Fourteen times a year, a gap between an aluminium guide post and a steel pad must be filled so that the post stands plumb on a welded tower. The gap is nominally 3 mm but is measured at each place; the pad is 60 mm high, and two M6 screws pass through it into the post's vertical slot, 18 mm above and below the pad's middle. On the same face a sliding shoe's track begins 18 mm to one side of the slot's centre and the post's edge lies 15 mm to the other, and the joint stays under fresh water with the screws clamping it.

Each gap is different, so the thickness is the one size that can't be fixed beforehand. A flat piece cut on the laser from sheet, nominally 3 mm thick, needs no machining. Sheet is sold only in steps, so a gap that falls between them is filled with thinner pieces of the same outline, stacked: 3.5 mm takes one of 2 mm and one of 1.5 mm. Aluminium 5052 matches the post and is anodised for the water.

The height is 60 mm, the same as the pad, so the clamped faces are supported above and below both screws. The width is 24 mm, centred on the slot. That leaves 6 mm to the shoe's track and 3 mm to the post's edge.

Two 6.6 mm round holes, 36 mm apart, keep the shim on its screws. It therefore follows the post when the post is adjusted sideways.

CAD program (CadQuery, mm):

```python
"""Pad shim."""

import cadquery as cq

PLATE_R = 5  # corners of cut plates
SHIM_T = 3
PAD_H = 60
PAD_SHIM_W = 24
PAD_SCREWS = [(0, -18), (0, 18)]
CLEAR = {3: 3.4, 4: 4.5, 5: 5.5, 6: 6.6, 8: 9}


def holed_plate(w, h, t, holes, d):
    return (
        cq.Workplane("XY")
        .rect(w, h)
        .extrude(t)
        .edges("|Z")
        .fillet(PLATE_R)
        .faces(">Z")
        .workplane(origin=(0, 0, t))
        .pushPoints(holes)
        .hole(d)
    )


def make_pad_shim():
    return holed_plate(PAD_SHIM_W, PAD_H, SHIM_T, PAD_SCREWS, CLEAR[6])


result = make_pad_shim()
```
